Two of these hold the ends of a wire rope on the flat sheet arm of a gripper. Take the M2 threaded hole in the arm as datum, y up along the arm.

The rope, 0.45 mm thick, lies on the sheet and crosses at y 1.3. A 2 mm dowel stands 1.5 mm proud at y -6.3 and must stop the clamp from turning. The same pair of holes repeats 6.4 mm to the side for the second clamp. The tail of the other rope end crosses at y 2.1, also on the sheet. It must stay free to be pulled while this clamp is tight.

A housing wall passes 2.4 mm from the sheet, and no screw head may stand out. The rope pulls with up to 14.3 N and must not slip or fray in five million load reversals. Screw torque is 0.1 N m. We need 1,000 a year, all alike.

A flat plate would rock on the rope, so this clamp stands on two lines: the rope, and a 0.8 mm heel at the far end beyond the dowel. The screw sits close to the rope, which therefore gets 8.4 / 9.7 = 87% of its force. At 0.1 N m that is about 217 N. A 90 degree vee adds grip on the flanks: 2.4 x 0.12 x 217 = 62 N of hold, four times the pull. The vee's mouths are flared so that no edge cuts the wires there. The screw hole breaks into the vee too. At 2.4 mm it would reach y 1.2, past the line at y 1.14 where the flank bears on the rope, and press a sharp edge on the wires. At 2.2 mm it ends at y 1.1, but 0.04 mm is too little for a rope that flattens under the screw. So the hole is 2.2 mm and the vee has a third flare there, like those at its mouths. The hole's edge then clears the round rope by 0.04 mm, against less than 0.01 mm without the flare, and is deburred to a radius of about 0.05 mm in case the rope spreads that far.

A rebate 0.6 mm high and deep along the top edge lets the other end's tail run free.

The blank is laser-cut from 1.9 mm stainless 304, then the underside is milled, the holes are drilled and the edges in the vee deburred. That thickness sinks the M2 countersunk head and leaves about 0.5 mm to the wall. At 5 mm wide, neighbours stand 1.4 mm apart. The dowel hole is 2.1 mm, a slip fit.

The part in CadQuery (millimetres):

```python
"""Cable clamp. For an end of the rope. The other end's tail runs free through the rebate, so that it can be pulled in line.

Origin: the screw's axis, on the sheet. Here y runs down the arm, against the brief's y, and z away from the sheet."""

import cadquery as cq

M2_CLEAR = 2.2  # a close hole, because it breaks into the vee
M2_SINK = 4.4
EDGE = 0.2
CABLE_Z = 27.0
STRIP_W = 5.0
CORNER_R = 0.5
CLAMP_SCREW_Z = 25.7
DOWEL_D, DOWEL_PITCH, DOWEL_SLIP = 2.0, 6.3, 2.1
DOWEL_MOUTH = DOWEL_D + 2 * EDGE
CLAMP_T, CLAMP_L = 1.9, DOWEL_PITCH + STRIP_W
HEEL_L, HEEL_H, VEE_DEPTH, VEE_FLARE, TAIL_WAY = 0.8, 0.15, 0.33, 0.5, 0.6  # a clamp's underside
CABLE_OFFSET = CABLE_Z - CLAMP_SCREW_Z


def strap_clamp(rope_y, heel_y):
    """It stands on its heel and on the rope, in a vee with flared mouths; 0.1 N m on the screw holds about 62 N."""
    strap = (
        cq.Workplane("XY", origin=(0, DOWEL_PITCH / 2, 0))
        .box(STRIP_W, CLAMP_L, CLAMP_T, centered=(True, True, False))
        .edges("|Z")
        .fillet(CORNER_R)
    )
    heel = cq.Workplane("YZ").center(heel_y, 0).rect(HEEL_L, 2 * HEEL_H).extrude(STRIP_W, both=True)
    vee = cq.Workplane("YZ").center(rope_y, HEEL_H).polygon(4, 2 * VEE_DEPTH).extrude(STRIP_W, both=True)
    underside = (
        cq.Workplane("YZ")
        .center(DOWEL_PITCH / 2, 0)
        .rect(CLAMP_L, 2 * HEEL_H)
        .extrude(STRIP_W, both=True)
        .cut(heel)
        .union(vee)
    )
    flare = cq.Solid.makeCone(VEE_FLARE, 0, VEE_FLARE).rotate(cq.Vector(0, 0, 0), cq.Vector(0, 0, 1), 90)
    flares = (  # at the vee's mouths, and where the screw's hole breaks in; deburr its edge there
        cq.Workplane("XY", origin=(0, rope_y, HEEL_H))
        .rarray(STRIP_W / 2, 1, 3, 1)
        .eachpoint(lambda loc: flare.moved(loc))
    )
    return (
        strap.cut(underside)
        .cut(flares)
        .faces(">Z")
        .workplane(origin=(0, 0, CLAMP_T))
        .pushPoints([(0, 0)])
        .cskHole(M2_CLEAR, M2_SINK, 90)
        .pushPoints([(0, DOWEL_PITCH)])
        .cskHole(DOWEL_SLIP, DOWEL_MOUTH, 90)
    )


blank = strap_clamp(-CABLE_OFFSET, DOWEL_PITCH + (STRIP_W - HEEL_L) / 2)
rebate = cq.Workplane("XY", origin=(0, -STRIP_W / 2, 0)).box(STRIP_W, 2 * TAIL_WAY, 2 * TAIL_WAY)

result = blank.cut(rebate)
```
